Design the shaft on which a spraying drone's outrunner motor turns. Taking the blade hub's seat as zero and measuring down, the rotor's cap is 9 mm thick with a 19 mm bore; two 6002 bearings (15 mm bore, 9 mm wide) lie at 22 to 31 and 49 to 58, with a spacer between their inner rings. Above the seat, the hub has a centring recess 26 mm across and 3 mm deep. Lift of up to 550 N pulls the cap upward at up to 2,600 rpm; torque goes straight from cap to hub. The bearings' inner rings must be clamped together, and spray can reach the ends. The yearly need is 1,600.

Lift must not depend on a press fit. The shaft has a head 25.92 mm across that lies on top of the cap, so the cap pulls against a shoulder. The same head centres the blade hub in its recess with 0.08 mm of play.

Below it, a 19.05 mm neck presses into the 19 mm bore and ends in a shoulder on the upper bearing. The 15 mm seat runs through both bearings and stops 0.6 mm short of the lower one's end, so a nut on the M12 × 1 thread clamps the rings and not the shaft. The thinnest section, the 10.4 mm relief above the thread, carries 550 N at 6.5 MPa. The nut's clamping pull comes on top and is far larger, but even 10 kN adds only 118 MPa, well below the hardened steel's yield.

The fits, not strength, set the process: turned from 420 stainless, hardened to about 34 HRC, then ground on seat, neck and head. It resists water, and wear when bearings are changed. Chlorides in a spray can pit it, so both ends are greased at assembly.

Two details let the hub and the bearing lie flat. A head 3 mm high would leave no gap in the 3 mm recess, and a few hundredths too much would hold the hub off the cap; the head is therefore 2.7 mm high, which leaves 0.3 mm. At the upper bearing's shoulder a wheel can't grind a sharp corner, and the bearing clears a radius of 0.3 mm at most; the seat therefore ends there in an undercut, 0.3 mm deep and 2 mm wide, which leaves the upper bearing 7 mm of ground seat.

The part in FreeCAD (millimetres):

```python
"""Rotor shaft. Z points up, and the blade hub's seat lies at Z = 96."""

import FreeCAD as App
import Part
from FreeCAD import Vector

LEAD_IN = 0.5
SHAFT_D = 15
BEARING_W = 9
BEARINGS_Z = (38, 65)
SHAFT_NECK_D, SHAFT_HEAD, SHAFT_END = 19, (26, 3), 22
BELL_TOP = 96


def spin(profile):
    """Revolves (radius, height) points about Z."""
    points = [Vector(r, 0, z) for r, z in profile]
    face = Part.Face(Part.makePolygon(points + points[:1]))
    return face.revolve(Vector(0, 0, 0), Vector(0, 0, 1), 360)


SHAFT_PRESS, HEAD_PLAY, HEAD_GAP = 0.05, 0.08, 0.3  # play round the head and gap above it, in the hub's recess (SHAFT_HEAD)
SEAT_RELIEF = (0.3, 2)  # undercut for the wheel at the upper bearing's shoulder: depth and width


def rotor_shaft_profile(grinding=0):
    neck, seat, (head, head_t) = (SHAFT_NECK_D + SHAFT_PRESS) / 2 + grinding, SHAFT_D / 2 + grinding, SHAFT_HEAD
    start, top, pilot = BEARINGS_Z[0] + 0.6, BEARINGS_Z[1] + BEARING_W, (head - HEAD_PLAY) / 2
    crown, (deep, wide) = BELL_TOP + head_t - HEAD_GAP, SEAT_RELIEF
    return [(0, SHAFT_END), (5.3, SHAFT_END), (6, SHAFT_END + 0.7), (6, start - 2), (5.2, start - 2), (5.2, start), (SHAFT_D / 2 - LEAD_IN, start), (seat, start + LEAD_IN + grinding),
            (seat, top - wide), (SHAFT_D / 2 - deep, top - wide), (SHAFT_D / 2 - deep, top),
            (neck - 0.3 - grinding, top), (neck, top + 1), (neck, BELL_TOP), (pilot + grinding, BELL_TOP),
            (pilot + grinding, crown - LEAD_IN - grinding), (pilot - LEAD_IN, crown), (0, crown)]


shaft = spin(rotor_shaft_profile())  # M12 x 1 below the bearings

result = shaft
Part.show(result)
```
